- Holds two level rollers, one above the other, that guide a robot's blast hoses under its frame.
- Datum: the flat underside of a frame tube with a 5 mm wall. The part hangs from it.
- Two hoses, each 48 mm outside, pass side by side between the rollers and must slide freely.
- The rollers are bought: 30 mm in diameter, 100 long, each on an M10 stud at one end with a 4 mm neck. The upper one must not rub on the tube.
- Allow 200 N of hose pull at the middle of either roller, in any direction across it.
- Dust and flying grit.
- 20 a year.

Both rollers are held at one end, so a single flat bar beside the hoses is enough, and the other end stays open for threading them in.

The upper stud sits 17 mm below the tube, which leaves its roller 2 mm of air. The lower one sits at 102 mm. Between the rollers that gives 85 − 30 = 55 mm, so a 48 mm hose has 7 mm of play.

A hose pulling down on the lower roller bends the bar sideways: 200 N × 60 mm = 12 N m. The weakest section is at the upper hole, where 20 × 12 mm of steel is left, and the stress there is 25 MPa. The 12 mm thickness also gives each M10 stud its full 10 mm of thread.

S235 plate, 30 mm wide with a round lower end, is laser cut. Its two holes are tapped, and it is welded under the tube.

The part in build123d (millimetres):

```python
"""Hose hanger."""

from build123d import *

HANGER_D = 30
HANGER_T = 12
HOSE_ROLLER_STUD = 10
HANGER_DROPS = (17, 102)


def holes(d, points=((0, 0),)):
    """Round holes in a sketch."""
    with Locations(*points):
        Circle(d / 2, mode=Mode.SUBTRACT)


with BuildPart() as hanger:
    with BuildSketch():
        Rectangle(HANGER_D, HANGER_DROPS[1], align=(Align.CENTER, Align.MAX))
        with Locations((0, -HANGER_DROPS[1])):
            Circle(HANGER_D / 2)
        holes(HOSE_ROLLER_STUD, [(0, -drop) for drop in HANGER_DROPS])
    extrude(amount=HANGER_T)

result = hanger.part
```
